- Upright spindle that turns a side brush under a floor robot, driven near its top.
- Datum: its lower end, on the axis, mm.
- Brush hub: hexagon socket 5.1 across flats, 3 deep, held from below by a 2.2 mm tapping screw.
- Plain holes carry it, at heights 3.8 to 10.8, 28.3 to 32.0 and 36.8 to 40.6. They taper: the lowest from 6.2 across at its top to 6.05 at its bottom, the other two from 8.2 at the end next to the gear to 8.12 at the far end.
- Driving gear: module 1, 20° pressure angle, teeth at heights 32.4 to 35.9. On one side of the robot it has 28 teeth at 29 from the axis, on the other 30 teeth at 30. The same spindle must serve both.
- It goes in from above.
- 150 rpm, 8 mN m; 120 mN m for up to two seconds when the brush jams.
- Hair and grit near the lower end.
- Needed: 400,000 a year.

Both driving gears fit a 30-tooth gear of module 1, so one spindle serves either side. I mould gear, journals and hexagon in one acetal piece. A pressed gear would add a joint that has to carry the 120 mN m.

The shaft widens from 6 mm at the lower journal to 8 mm at the upper ones. It therefore drops in from above, and leaves the mould the same way. Acetal runs well in plain greased holes at 150 rpm.

The hexagon is 5 mm across flats and is the thinnest driven section. With its screw hole it sees roughly 16 x 120 / (π x 5³) = 5 MPa in shear when jammed.

A solid 8 mm shaft would sink and bend as it cools. A tapered core from the top, 5.4 mm wide at the mouth, hollows it down to 1.5 mm above the screw hole. The gear has a 1.5 mm web for the same reason.

The model, in CadQuery:

```python
"""Brush spindle. Brush spindle with its gear; z = 0 is the end of the hexagon."""

from math import acos, cos, degrees, pi, radians, sin, tan
import cadquery as cq

THIN = 1.5  # the gear's web; also the height of the shaft's top above SPLIT_Z
RIB_DRAFT = 0.6
LEAD_IN = 0.3
HUB_PILOT = 1.7
TURRET_TOP = 32.5
WASHER_H = 1
MODULE = 1
PRESSURE_ANGLE = 20
BACKLASH = 0.2
MAIN_TEETH = 30
TRAY_Z = TURRET_TOP + WASHER_H
SEAT_Z = 37.3
HUB_L = 4.5
GEAR_LIFT = 0.3
GEAR_W = 3.5
SPLIT_Z = 44.3  # like TURRET_TOP and all names in _Z, a height above the floor; the spindle's end lies at SPINDLE_Z
SPINDLE_Z, SPINDLE_HEX, SPINDLE_LOW, SPINDLE_HIGH, BUSH_Z = 5.2, 5, 6, 8, 16


def polar(r, angle):
    return r * cos(radians(angle)), r * sin(radians(angle))


def lean(height, draft):
    return height * tan(radians(draft))


def bore(d, z0, z1, lead_in=LEAD_IN, draft=0):
    """A pin hole from z0 up to z1, chamfered at z0."""
    return turned((0, z0), (d / 2 + lead_in, z0), (d / 2, z0 + lead_in), (d / 2 - lean(z1 - z0, draft), z1), (0, z1))


def turned(*points):
    """Revolves a section of (radius, height) points about z."""
    return cq.Workplane("XZ").polyline(points).close().revolve(360, (0, 0, 0), (0, 1, 0))


def gear_outline(module, teeth, z):
    """Involute spur teeth; the first lies on +x."""
    pitch = module * teeth / 2
    base, tip, root = pitch * cos(radians(PRESSURE_ANGLE)), pitch + module, pitch - 1.25 * module
    step = 360 / teeth

    def flank(r, side, k):
        turn = lambda a: tan(a) - a
        half = module * (pi - BACKLASH) / 4 / pitch + turn(radians(PRESSURE_ANGLE)) - turn(acos(min(base / r, 1)))
        return polar(r, k * step + side * degrees(half))

    outline = cq.Workplane("XY", origin=(0, 0, z)).moveTo(*flank(root, -1, 0))
    for k in range(teeth):
        outline = (
            outline.lineTo(*flank(base, -1, k))
            .threePointArc(flank(pitch, -1, k), flank(tip, -1, k))
            .lineTo(*flank(tip, 1, k))
            .threePointArc(flank(pitch, 1, k), flank(base, 1, k))
            .lineTo(*flank(root, 1, k))
            .threePointArc(polar(root, (k + 0.5) * step), flank(root, -1, (k + 1) % teeth))
        )
    return outline.close()


def dished(inner, outer, z0, z1):
    """The ring cored out of a wheel's face, from z0 to z1."""
    slope = lean(abs(z1 - z0), 3)
    return turned((inner, z0), (outer, z0), (outer - slope, z1), (inner + slope, z1))


def flat_gear(teeth, z, hub_d):
    """A toothed rim on a central web, its underside at z."""
    rim, deep = MODULE * (teeth / 2 - 1.25) - 1.8, (GEAR_W - THIN) / 2
    return (
        gear_outline(MODULE, teeth, z)
        .extrude(GEAR_W)
        .cut(dished(hub_d / 2, rim, z, z + deep))
        .cut(dished(hub_d / 2, rim, z + GEAR_W, z + GEAR_W - deep))
    )


z = lambda height: height - SPINDLE_Z
low, high, hex_l, top = SPINDLE_LOW / 2, SPINDLE_HIGH / 2, 3.5, z(SPLIT_Z + THIN)

shaft = turned(
    (0, hex_l), (low - 0.08, hex_l), (low, z(BUSH_Z)), (high - 0.06, z(TRAY_Z - 1)), (high, z(SEAT_Z)), (high + 1, z(SEAT_Z)),
    (high + 1, z(SEAT_Z + HUB_L)), (high, z(SEAT_Z + HUB_L)), (high - 0.05, top - LEAD_IN), (high - LEAD_IN, top), (0, top),
)
hexagon = (
    cq.Workplane(cq.Plane((0, 0, hex_l), (1, 0, 0), (0, 0, -1)))
    .polygon(6, SPINDLE_HEX / cos(radians(30)))
    .extrude(hex_l, taper=RIB_DRAFT)
)
core_r, core_end = SPINDLE_HIGH / 2 - 1.3, z(BUSH_Z - 1)
core = turned((0, top), (core_r, top), (core_r - lean(top - core_end, 2.4), core_end), (0, core_end))

spindle = (
    flat_gear(MAIN_TEETH, z(SEAT_Z + GEAR_LIFT), SPINDLE_HIGH + 2)
    .union(shaft)
    .union(hexagon)
    .cut(core)
    .cut(bore(HUB_PILOT + 0.05, 0, z(BUSH_Z - 2.5), lead_in=0.2, draft=0.5))
)

result = spindle
```
